An oval cylinder cover has to be held in, yet come out for service with ordinary circlip pliers. Standard rings are round, so we need our own, 800 a year.

From the housing's base face: the mouth is 20 × 23 mm; a groove from 1 to 1.9 mm deep in measures 21 × 24 mm; the cover, 19.4 × 22.4 mm, has its outer face at 1.8 mm. A boss of 8 mm diameter stands in the middle of the cover. Air at 8 bar pushes the cover outward with 286 N. Dry surroundings, up to 90 °C.

I cut the ring flat from hard 301 spring strip by laser; a stamping tool wouldn't pay at 800 a year. It is 0.8 mm thick, which fills the space between the groove's outer side and the cover.

Its free outline is 0.05 mm larger than the groove all round, so it presses on the groove's floor and can't rattle. It overlaps the groove's step by 0.5 mm over about 64 mm of edge: 286 N gives 9 MPa.

To pass the mouth, the outline must shrink by 0.55 mm all round, which uses at least 2π × 0.55 = 3.5 mm of the gap. The gap is 6 mm. The band is 1.7 mm wide at the back and tapers to about 1 mm near the lugs, so that it bends evenly and not at one place. The lugs have 1.5 mm eyes for the pliers and end about 4 mm clear of the boss. Ordinary pliers for 12 to 25 mm bores have 1.3 mm tips, 0.1 mm too thick for a 1.2 mm eye. At 1.5 mm they go in with 0.2 mm to spare, and 0.65 mm of lug is left beside the eyes.

CAD program (build123d, mm):

```python
"""Retaining ring. Z = 0 is its outer face, 1 mm in from the housing's base face, and Z runs into the housing."""

from build123d import *

OVAL = 3
RING_GROOVE_R = 10.5
RING_R, RING_W, RING_T, RING_GAP = RING_GROOVE_R + 0.05, 1.3, 0.8, 6  # flat and drawn free: it presses on its groove's floor
RING_TAPER = 0.4  # wider at its back and narrower toward its lugs, so that pliers close it evenly to pass the mouth
LUG_W, LUG_Y, LUG_HOLE, LUG_FILLET = 2.8, 7.6, 1.5, 0.4  # eyes for circlip pliers with 1.3 mm tips


def both_sides(points):
    return [(side * x, y) for x, y in points for side in (1, -1)]


LUG_HOLES = both_sides([((RING_GAP + LUG_W) / 2, LUG_Y + LUG_W / 2)])


def oval(r):
    with BuildSketch() as outline:
        SlotCenterToCenter(OVAL, 2 * r, rotation=90)
    return outline.sketch


def ring_outline():
    from_foot = (Align.CENTER, Align.MIN)
    with BuildSketch() as outline:
        add(oval(RING_R))
        with BuildSketch(mode=Mode.SUBTRACT):
            with Locations((0, RING_TAPER)):
                add(oval(RING_R - RING_W))
            with Locations((0, LUG_Y)):
                Rectangle(RING_GAP + 2 * LUG_W, RING_R, align=from_foot, mode=Mode.SUBTRACT)
        Rectangle(RING_GAP, 2 * RING_R, align=from_foot, mode=Mode.SUBTRACT)
        fillet(outline.vertices().filter_by_position(Axis.Y, OVAL, 2 * RING_R), LUG_FILLET)
        with Locations(*LUG_HOLES):
            Circle(LUG_HOLE / 2, mode=Mode.SUBTRACT)
    return outline.sketch


with BuildPart() as ring:
    extrude(ring_outline(), amount=RING_T)

result = ring.part
```
